The rotor core of a two-pole DC motor is a 13 mm stack of 25 of these sheets and one closing sheet, which is made to suit them. It carries three coils, 120° apart, each wound in place with 0.2 mm wire over 0.6 mm of insulation. The stack is pressed on a hard 2.0 mm shaft and must pass 13.5 mN m to it.

Around it stand magnets with an inner radius of 8.8 mm, which drive about 55 µWb through each tooth; that flux alternates 165 times a second at full speed. Twenty-five million sheets are needed a year.

Alternating flux calls for thin insulated sheets: 0.5 mm electrical steel with a coat on both faces, pierced and blanked in a progressive die.

The outside is 16.8 mm, which leaves a 0.4 mm air gap. Each T-shaped tooth has a 3.0 mm stem: 55 µWb / (3 × 13 mm) = 1.4 T, below saturation, and a wider stem would take room from the wire. The shoes are 1.7 mm thick at the stem and thin toward their tips, where they carry less flux. They leave 2.0 mm slot mouths for the wire to enter.

A half-sheared peg in each stem, 0.8 mm across and 0.25 mm high, locks into the next sheet, so the stack needs no rivets or glue.

The bore is 1.94 mm, 0.06 tight on the shaft, but touches it only on three narrow lands. Between them lie reliefs that reach 0.1 mm outside the shaft and take the metal it pushes aside. The outline's corners are rounded by 0.25 mm.

The part in CadQuery (millimetres):

```python
"""Lamination. Half-sheared pegs lock each sheet into the next."""

from math import cos, radians, sin, sqrt
import cadquery as cq

SHAFT_D = 2.0
CAN_D = 24.2
CAN_WALL = 0.6
CAN_R = CAN_D / 2
BORE_R = CAN_R - CAN_WALL
MAGNET_T = 2.65
BOND_LINE = 0.05
TEETH = 3
AIR_GAP = 0.4
SHEET_T = 0.5
STEM_W, HUB_R, SLOT_MOUTH = 3.0, 2.3, 2.0
SHOE_T, SHOE_UNDER_R, SHEET_CORNER_R = 1.7, 10.5, 0.25
INTERLOCK_D, INTERLOCK_H, INTERLOCK_R = 0.8, 0.25, 5.5
CORE_BORE = 1.94  # over three lands 0.3 wide, which the shaft crushes; the whole stack takes 1.1 kN to press on
RELIEF_W, RELIEF_DEPTH = 1.5, 0.1  # between the lands, under each tooth
CORE_R = BORE_R - BOND_LINE - MAGNET_T - AIR_GAP
SLOT_ANGLE = 180 / TEETH


def polar(radius, angle):
    return radius * cos(radians(angle)), radius * sin(radians(angle))


def core_blank():
    """Three T-shaped teeth on a hub."""
    # The shoe is a crescent between two arcs, trimmed by the slot mouths
    under_x = CORE_R - SHOE_T - SHOE_UNDER_R
    horn_x = (CORE_R**2 + under_x**2 - SHOE_UNDER_R**2) / (2 * under_x)
    horn_y = sqrt(CORE_R**2 - horn_x**2)
    wedge = (
        cq.Workplane("XY", origin=(SLOT_MOUTH / 2 / sin(radians(SLOT_ANGLE)), 0, 0))
        .polyline([(0, 0), polar(CAN_D, -SLOT_ANGLE), polar(CAN_D, SLOT_ANGLE)])
        .close()
        .extrude(SHEET_T)
    )
    stem = cq.Workplane("XY").box(CORE_R - SHOE_T / 2, STEM_W, SHEET_T, centered=(False, True, False))
    tooth = (
        cq.Workplane("XY")
        .moveTo(horn_x, -horn_y)
        .threePointArc((CORE_R, 0), (horn_x, horn_y))
        .threePointArc((CORE_R - SHOE_T, 0), (horn_x, -horn_y))
        .close()
        .extrude(SHEET_T)
        .intersect(wedge)
        .union(stem)
    )
    star = cq.Workplane("XY").circle(HUB_R).extrude(SHEET_T)
    for i in range(TEETH):
        star = star.union(tooth.rotate((0, 0, 0), (0, 0, 1), i * 360 / TEETH))
    return star


def interlocks(z):
    return (
        cq.Workplane("XY", origin=(0, 0, z))
        .polarArray(INTERLOCK_R, 0, 360, TEETH)
        .circle(INTERLOCK_D / 2)
        .extrude(INTERLOCK_H)
    )


sheet = core_blank().edges("|Z").fillet(SHEET_CORNER_R)
sheet = sheet.cut(cq.Workplane("XY").circle(CORE_BORE / 2).extrude(SHEET_T))

# They leave three lands to grip the shaft, and take the metal that it pushes aside.
relief = (
    cq.Workplane("XY")
    .box(SHAFT_D / 2 + RELIEF_DEPTH, RELIEF_W, SHEET_T, centered=(False, True, False))
    .edges("|Z")
    .fillet(SHEET_CORNER_R)
)
for i in range(TEETH):
    sheet = sheet.cut(relief.rotate((0, 0, 0), (0, 0, 1), i * 360 / TEETH))

result = sheet.cut(interlocks(0)).union(interlocks(SHEET_T))
```
